This is the right-hand side member of a drone's frame. It spans 518 mm between two end castings. Each casting holds it with two M6 screws along its length, 20 mm above and below the centreline. They are 20 mm long and pass through 7 mm of casting, so they reach 13 mm into the member.

Brackets use M4 screws. Positions are from the front end and the centreline, in mm:
- outer face: (140, 10), (178, -2), (272, 22), (318, 22), (338, -10), (362, 6), (400, -6)
- inner face: (384, -10), (424, 2), (452, -2)

A pair of heavy cables, 14 mm across together, runs inside from end to end, clear of screw tips. The left-hand member uses the same section and also passes a 5 mm signal cable. The casting's seat takes a section up to 28 x 65 mm. In hover the beam bends by up to 179 N m in the vertical plane, and by 124 N m at its rear joint. It is washed daily. Quantity: 20,000 a year.

A constant section with cables inside and screws in its ends is an extrusion. 6063-T6 takes fine hollow shapes, and each beam is then only sawn, drilled, tapped and painted.

The section is 26 x 60 mm with 4 mm sides and 2.5 mm flanges. Its modulus is about 10,900 mm³, so 179 N m gives 16 MPa. Stress does not set the walls; threads do. The 4 mm sides give the M4 brackets a full thread without nuts inside.

Two bosses, 11 mm wide, hang from the flanges and carry 5 mm ports at ±20 mm. Their ends are tapped M6, 19 mm deep. The rear joint's 124 N m over 40 mm pulls its lower screw with 3.1 kN. The screw holds in 13 mm of that thread, just over twice its diameter, and the other 6 mm keep its tip off the thread's end. Between the bosses stays a cable way 18 mm wide and 29 mm high, enough for the cables one above the other.

CAD program (CadQuery, mm):

```python
"""Right beam. x runs rearward, with 0 at 250 from the front end; y points outward and z up, both from the centreline."""

import math
import cadquery as cq

FRAME_AT, FRAME_RISE = (-50, 0, 532), 8
BEAM_Y, BEAM_H, BEAM_W = 165, 60, 26
BEAM_WALL, BEAM_FLANGE = 4, 2.5
PORT_W, PORT_BOSS = 20, 11  # screw ports in the beam
WEB_U = {"front": -250, "rear": 268}
SEAT_Y = {"front": 194, "rear": 188}
SEAT_DEPTH = 40
END = {"front": -1, "rear": 1}
ARM = {
    "front": dict(lean=10, cant=1.8, sweep=32.7, fold=119.9),
    "rear": dict(lean=10, cant=5.9, sweep=40.3, fold=126.2),
}
FORK_TURN = 45
FORK_PIVOT = (-16, 58)
PIVOT_OFFSET = 14
HOPPER_DRAFT = 1
PACK_X = 136
SIGNS = (-1, 1)


def sin(a):
    return math.sin(math.radians(a))


def cos(a):
    return math.cos(math.radians(a))


def tan(a):
    return math.tan(math.radians(a))


def fold_axes(end):
    """Outward and endward in the plane in which an arm folds, along the beam's axes."""
    lean, cant = ARM[end]["lean"] + FRAME_RISE, ARM[end]["cant"]
    out = cq.Vector(sin(cant) * sin(lean), cos(cant), sin(cant) * cos(lean))
    endward = cq.Vector(cos(lean), 0, -sin(lean)) * END[end]
    return out, endward


def folded_root(end):
    """The root of a folded arm and the direction of its tube."""
    out, endward = fold_axes(end)
    turn = ARM[end]["sweep"] - FORK_TURN
    normal, along = out * cos(turn) + endward * sin(turn), endward * cos(turn) - out * sin(turn)
    seat = cq.Vector(WEB_U[end] + END[end] * SEAT_DEPTH, SEAT_Y[end], 0)
    angle = 90 - FORK_TURN + ARM[end]["fold"]
    root = (seat + along * (FORK_PIVOT[0] + PIVOT_OFFSET * sin(angle))
            + normal * (FORK_PIVOT[1] - PIVOT_OFFSET * cos(angle)))
    return root, along * cos(angle) + normal * sin(angle)


CRADLE_DROP = 63
CRADLE_SCREW = 20
CRADLE_BACK = {"front": 13, "rear": 0}


def cradle_screws(end):
    """The (x, z) spots of a cradle's screws on the outer wall."""
    root, tube = folded_root(end)
    along = cq.Vector(tube.x, 0, tube.z).normalized()
    off = cq.Vector(along.z, 0, -along.x)
    start = root - off * CRADLE_DROP
    foot = start - along * (start.z / along.z + CRADLE_BACK[end])
    return [(foot.x + s * CRADLE_SCREW * along.x, foot.z + s * CRADLE_SCREW * along.z) for s in SIGNS]


CELL_U = 45
CELL_SCREWS = [(-23, 18), (23, 18)]
CELL_REACH = 40
CELL_RISE = (BEAM_Y + BEAM_W / 2 + CELL_REACH) * tan(HOPPER_DRAFT)
GUIDE_U = (PACK_X - FRAME_AT[0]) / cos(FRAME_RISE)
GUIDE_SCREWS = [(-14, 0), (14, 0)]
COUPLING_U = 88
PAYLOAD_U = 134

# (x, z) of the tapped holes in each wall
outer_holes = [
    *cradle_screws("front"),
    *cradle_screws("rear"),
    (COUPLING_U, -10),
    *((CELL_U - x, CELL_RISE + z) for x, z in CELL_SCREWS),
]
inner_holes = [
    (PAYLOAD_U, -10),
    *((GUIDE_U + x * cos(FRAME_RISE), -x * sin(FRAME_RISE)) for x, _ in GUIDE_SCREWS),
]

# The extrusion, its room and its two screw ports
length = WEB_U["rear"] - WEB_U["front"]
front = cq.Workplane("YZ", origin=(WEB_U["front"], 0, 0))
ports = [(0, s * PORT_W) for s in SIGNS]

y, z, b = BEAM_W / 2 - BEAM_WALL, BEAM_H / 2 - BEAM_FLANGE, PORT_BOSS / 2
half = [(-y, z), (-b, z), (-b, PORT_W - b), (b, PORT_W - b), (b, z), (y, z)]
room = (
    front.polyline([*half, *((p, -q) for p, q in half[::-1])]).close().extrude(length)
    .edges("|X").filter(lambda e: abs(e.Center().z) > PORT_W).fillet(1.5)
    .edges("|X").filter(lambda e: abs(e.Center().z) < PORT_W).fillet(5)
)

beam = (
    front.rect(BEAM_W, BEAM_H).extrude(length)
    .edges("|X").fillet(3)
    .cut(room)
    .cut(front.pushPoints(ports).circle(2.5).extrude(length))
)

# M6 threads in the ports, from both ends
rear = cq.Workplane("YZ", origin=(WEB_U["rear"], 0, 0))
beam = (
    beam.cut(front.pushPoints(ports).circle(6 / 2).extrude(19))
    .cut(rear.pushPoints(ports).circle(6 / 2).extrude(-19))
)

# M4 tapped holes through the walls
face, core = BEAM_W / 2, 3.3 / 2
tap_end, tip = face - (BEAM_WALL + 2.2), face - (BEAM_WALL + 5)
drill = (
    cq.Workplane("XY")
    .polyline([(0, face + 1), (4 / 2, face + 1), (4 / 2, tap_end), (core, tap_end), (core, tip + core * tan(31)), (0, tip)])
    .close()
    .revolve(360, (0, 0, 0), (0, 1, 0))
)
for u, v in outer_holes:
    beam = beam.cut(drill.translate((u, 0, v)))
inner_drill = drill.mirror("XZ")
for u, v in inner_holes:
    beam = beam.cut(inner_drill.translate((u, 0, v)))

result = beam
```
